A heater's remote thermostat hangs on a wall, and this is the body behind its lid. From the middle of the lid's face (y up, z outwards), the lid's inner walls are at x = ±50.1 and y = ±89.1; its skirt reaches z = −15, with M3 screws through both sides at y = ±70, z = −10. The thermostat on the lid reaches z = −31, and its sensing bulb runs from y = −14 to −82 at z = −25; room air must reach it. An 8 mm lead enters the bottom wall at x = −21.5, z = −26, through a bush for a 14 mm hole with flats 12.6 mm apart. An M5 earth point is needed on the back at x = 25, y = −25. Two screws hold the body to the wall. It carries mains voltage indoors, at IP20; 600 a year.

I fold an open tray from 1.21 mm mild steel, laser cut and powder coated. It is 99.4 × 177.4 mm outside, which leaves 0.4 mm a side within the lid. The back is at z = −46, about 14 mm behind the thermostat, so the wires have room.

Ten slots in each long wall let room air cross the sensing bulb. They are 24 mm long and only 3.5 mm wide, so a finger cannot enter, and they lie beside the bulb rather than the thermostat's body.

The corners are left open. The walls can then spring out to the lid when its screws are tightened into self-clinching M3 nuts. The back has a 5 mm hole for a clinched earth stud and two 5.5 mm holes for wall screws. The lead's hole has flats, so its bush cannot turn.

The part in CadQuery (millimetres):

```python
"""Remote box."""

import cadquery as cq

T = 1.21
THIN = 0.91
CLINCH = {3: (4.2, 6.4, 1.5), 4: (5.4, 7.9, 2), 6: (8.7, 11, 4), 8: (10.5, 12.7, 5.5)}  # self-clinching nuts: shank and hole, body, height
CORD_BUSH = (14, 12.6)
REMOTE_W = 102
REMOTE_H = 180
REMOTE_D = 46
LID_PLAY = 0.4
BOX_X, BOX_Y = REMOTE_W / 2 - THIN - LID_PLAY, REMOTE_H / 2 - THIN - LID_PLAY
SLOTS, SLOT_PITCH, SLOT, SLOT_AT = 10, 7, (24, 3.5), (-33.5, -30)
LEAD_AT = (-21.5, -26)
BOX_STUD = (25, -25)
LID_SCREWS = [(y, -10) for y in (-70, 70)]


def folded(x, t, length, width, bend=1):
    """A strip of sheet folded up at -x and x into walls of the given length."""
    outside = (
        cq.Workplane("XY")
        .box(2 * x, width, length, centered=(True, True, False))
        .edges("|Y and <Z")
        .fillet((bend + 1) * t)
    )
    inside = (
        cq.Workplane("XY", origin=(0, 0, t))
        .box(2 * (x - t), width, length, centered=(True, True, False))
        .edges("|Y and <Z")
        .fillet(bend * t)
    )
    return outside.cut(inside)


def clear(t):
    """How far a flange stops short of a corner, for relief."""
    return 2 * t + 0.5


def tray(x, y, t, length):
    """A four-sided tray on z = 0 whose walls rise to z = length."""
    sides = folded(x, t, length, 2 * (y - clear(t)))
    ends = folded(y, t, length, 2 * (x - clear(t))).rotate((0, 0, 0), (0, 0, 1), 90)
    return sides.union(ends)


box = tray(BOX_X, BOX_Y, T, REMOTE_D - 3).translate((0, 0, -REMOTE_D))

floor = cq.Workplane("XY", origin=(0, 0, -REMOTE_D))
box = box.cut(floor.pushPoints([(0, -65), (0, 70)]).circle(5.5 / 2).extrude(4, both=True))  # wall screws

slots = (
    cq.Workplane("YZ")
    .center(*SLOT_AT)
    .rarray(SLOT_PITCH, 1, SLOTS, 1)
    .rect(SLOT[1], SLOT[0])
    .extrude(REMOTE_W, both=True)
)
box = box.cut(slots)

lid_screws = cq.Workplane("YZ").pushPoints(LID_SCREWS).circle(CLINCH[3][0] / 2).extrude(REMOTE_W, both=True)
box = box.cut(lid_screws)

stud = cq.Workplane("XY", origin=(0, 0, -REMOTE_D)).center(*BOX_STUD).circle(5 / 2).extrude(4, both=True)
box = box.cut(stud)

lead_at = (LEAD_AT[0], -BOX_Y, LEAD_AT[1])
lead_bush = (
    cq.Workplane("XZ", origin=lead_at)
    .circle(CORD_BUSH[0] / 2)
    .extrude(4, both=True)
    .intersect(cq.Workplane("XZ", origin=lead_at).box(20, CORD_BUSH[1], 8))
)
box = box.cut(lead_bush)

result = box
```
